- Top or bottom plate of an underwater vehicle; carries two foam floats. The bottom one also passes the vehicle's weight, about 200 N, from two skids to the frame.
- Origin on the centre line; x sideways, y to the bow, mm.
- Aluminium frame angles lie under it along both sides, with M4 threads at x ±130, y -66, 0 and 66.
- Skids, 30 wide and 170 long, sit over the same screws.
- Floats cover x 12 to 118 on each side, y -136 to 112, and lift under 10 N each. Their M4 nuts are at x ±54, y 45 and -75.
- Side rails: inner edges at x ±153.
- Thruster ducts at the four corners rise to the plate's level, highest at x ±137, y ±153.
- Fresh and salt water, knocks on deck.
- 80 needed a year.

Loads are small. Each skid stands directly over an angle, so the plate is squeezed there rather than bent. The floats do bend it: 10 N on each side, 76 mm inside the frame screws, makes 760 N mm, which is about 2 MPa in a section 244 mm wide and 3 mm thick. The laminate bears some 100 MPa. A 3 mm phenolic laminate sheet does the job. It does not corrode and makes no galvanic couple with the aluminium angles.

The plate is 294 mm wide, which leaves 6 mm to each rail, and 300 mm long, so it reaches past the floats at both ends. Its corners are cut back to clear the ducts. All ten holes are 4.5 mm for M4, which gives 0.5 mm to take up the frame's tolerance. The plate is flat with rounded corners, so it is routed in one pass from sheet with no tooling, and the same piece serves top and bottom.

The model, in build123d:

```python
"""Deck. Top or bottom plate, which carries two floats."""

from build123d import *

DECK_T = 3
DECK_X = 147
DECK_SCREW_X = 130
DECK_SCREW_Y = (-66, 0, 66)
FLOAT_SCREWS = [(54, 45), (54, -75)]
CLEAR = {2.5: 2.9, 3: 3.4, 4: 4.5, 5: 5.5, 6: 6.6}
DOWN = (Align.CENTER, Align.CENTER, Align.MAX)


def hole(d, depth):
    Cylinder(d / 2, depth, align=DOWN, mode=Mode.SUBTRACT)


def round_corners(sketch, inside=0, outside=0):
    """Rounds the sharp corners of the sketch in hand: the hollow ones, then the others."""
    for radius, hollow in ((inside, True), (outside, False)):
        corners = []
        for face in sketch.sketch_local.faces() if radius else []:
            for vertex in face.vertices():
                p = Vector(vertex)
                ways = [e % 0 if (e @ 0 - p).length < 1e-4 else -(e % 1) for e in face.edges() if min((e @ 0 - p).length, (e @ 1 - p).length) < 1e-4]
                if len(ways) == 2 and sum(ways, Vector()).length > 0.1 and face.is_inside(p + sum(ways, Vector()).normalized() * 0.05) != hollow:
                    corners.append(vertex)
        if corners:
            fillet(corners, radius)


def outline(points):
    """A closed figure of straight lines."""
    Polygon(*(points if sum(a[0] * b[1] - a[1] * b[0] for a, b in zip(points, points[1:] + points[:1])) > 0 else points[::-1]), align=None)


def both_sides(half):
    return half + [(-x, y) for x, y in reversed(half)]


with BuildPart() as deck:
    with BuildSketch() as plan:
        outline(both_sides([(70, 134), (88, 120), (DECK_X, 120), (DECK_X, -124), (100, -124), (88, -137), (52, -137), (34, -166)]))
        round_corners(plan, 8, 5)
    extrude(amount=DECK_T)
    with Locations([(s * x, y, DECK_T) for s in (1, -1) for x, y in FLOAT_SCREWS + [(DECK_SCREW_X, y) for y in DECK_SCREW_Y]]):
        hole(CLEAR[4], DECK_T)

result = deck.part
```
